Under a small humanoid's controller board the pelvis has two openings, both 60 mm wide: one from y -4 to 18, the other from y 30 to 59. Design the guard that keeps a rival's foot or forearm out; the narrowest of these is 34 mm wide. A robot may lean on it with 80 N. The datum lies on the underside of the pelvis, midway between the hip axes, with y to the rear. Three 6 mm posts end 10 mm below the pelvis, at x 0, y -24 and at x ±20, y 24, with M3 threads in the pelvis above them. Hip drives hang on both sides, their inner faces at x ±33.4 from y -13 to 52, and leads pass beside them. Four a year.

Between the hip drives the plate is 54 mm wide, which leaves 6.4 mm each side for the leads. Ahead of the drives there is more room, so it widens to 78 mm.

Behind y 30 the plate narrows to a tail 32 mm wide, which runs to y 68, the pelvis's rear edge. Without it the whole rear opening, 60 x 29 mm, would stay open, and a forearm 34 mm wide and less than 29 mm thick could reach the board through it. The tail's end is held by a fourth post, 6 mm thick and 10 mm long like the others, at x 0, y 63.5. Its M3 thread, through the pelvis at that spot, is asked of the pelvis's designer. The tail clears the leads, which bow in to about x ±21 there, and leaves 14 x 29 mm open on each side, 32 mm from corner to corner. The post bars the 10 mm gap above the tail's end, through which a thin forearm could slant up to the board: from the post to each side of the opening is 27 mm. With 80 N midway between the rear posts and the fourth, 39.5 mm apart, the tail bears 40 N x 19.75 mm = 790 N mm over 85 mm³, which is 9 MPa. With 80 N on the fourth post, the strip of pelvis behind the opening, 9 mm wide and 5 mm thick, bears at most 40 N x 30 mm = 1200 N mm over the 25 mm³ left beside the thread, which is 48 MPa.

It is a flat profile, milled from 4 mm 7075-T6 and held by four M3 screws through the posts. Three hexagonal windows, 16 mm across, save weight and are too small for a 34 mm forearm.

The weakest section crosses the two front windows, where 22 mm of width is left. With 80 N midway between the front and rear posts, 48 mm apart, the moment at the windows' rear end is 40 N x 19.6 mm = 784 N mm. Over a section modulus of 59 mm³ that is 13 MPa, so the windows cost no strength that matters.

The model, in build123d:

```python
"""Belly plate. z = 0 is its lower face, 14 mm below the pelvis; the posts end on its upper face, z = 4."""

import math
from build123d import *

CLEAR = {2: 2.2, 2.5: 2.7, 3: 3.4}
SCREW = 2.5
CORNER_R = 2.5
BELLY_T, BELLY_SPOTS = 4, [(0, -24), (-20, 24), (20, 24), (0, 63.5)]  # the last post holds the tail


def polar(r, angle, centre=(0, 0)):
    return centre[0] + r * math.cos(math.radians(angle)), centre[1] + r * math.sin(math.radians(angle))


def sides(points):
    return list(zip(points, points[1:] + points[:1]))


def heading(a, b):
    return math.degrees(math.atan2(b[1] - a[1], b[0] - a[0]))


def area(points):
    return sum(a[0] * b[1] - b[0] * a[1] for a, b in sides(points)) / 2


def belt(*circles):
    """The face inside a belt that runs anticlockwise round circles (x, y, r); a negative r is a hollow corner."""
    runs = sides(list(circles))
    normals = [heading(a, b) - math.degrees(math.acos((a[2] - b[2]) / math.dist(a[:2], b[:2]))) for a, b in runs]
    edges = []
    for (a, b), before, after in zip(runs, normals[-1:] + normals, normals):
        turn = (after - before) % 360 if a[2] > 0 else -((before - after) % 360)
        if a[2]:
            edges.append(Edge.make_three_point_arc(*(polar(a[2], before + turn * k / 2, a) for k in range(3))))
        edges.append(Edge.make_line(polar(a[2], after, a), polar(b[2], after, b)))
    return Face(Wire(edges))


def profile(corners, r=0):
    """A polygon with rounded corners: (x, y) takes the radius r, (x, y, radius) its own."""
    corners = list(corners) if area(list(corners)) > 0 else list(corners)[::-1]
    circles = []
    for a, b, c in zip(corners[-1:] + corners, corners, corners[1:] + corners[:1]):
        turn = (heading(b, c) - heading(a, b) + 180) % 360 - 180
        radius = math.copysign(b[2] if len(b) > 2 else r, turn)
        circles.append((*polar(radius / math.cos(math.radians(turn / 2)), heading(a, b) + turn / 2 + 90, b), radius))
    return belt(*circles)


def flipped(corners, about=0):
    return [(2 * about - c[0], *c[1:]) for c in corners]


def symmetric(corners):
    return corners + flipped(corners)[::-1]


def hexagon(x, y, flats, upright=True):
    return [polar(flats / math.sqrt(3), 60 * k + 30 * upright, (x, y)) for k in range(6)]


def drill(spots, d):
    with Locations(*spots):
        Hole(d / 2)


def screw_holes(spots, screw=SCREW):
    drill(spots, CLEAR[screw])


def cut_out(faces, thickness):
    extrude(Sketch(faces), amount=thickness, mode=Mode.SUBTRACT)


with BuildPart() as part:
    extrude(profile(symmetric([(39, -33), (39, -21), (27, -17), (27, 30), (16, 30), (16, 68)]), 3), amount=BELLY_T)
    cut_out([profile(hexagon(x, y, 16), CORNER_R) for x, y in ((-10, -9), (10, -9), (0, 8))], BELLY_T)
    screw_holes(BELLY_SPOTS, 3)

result = part.part
```
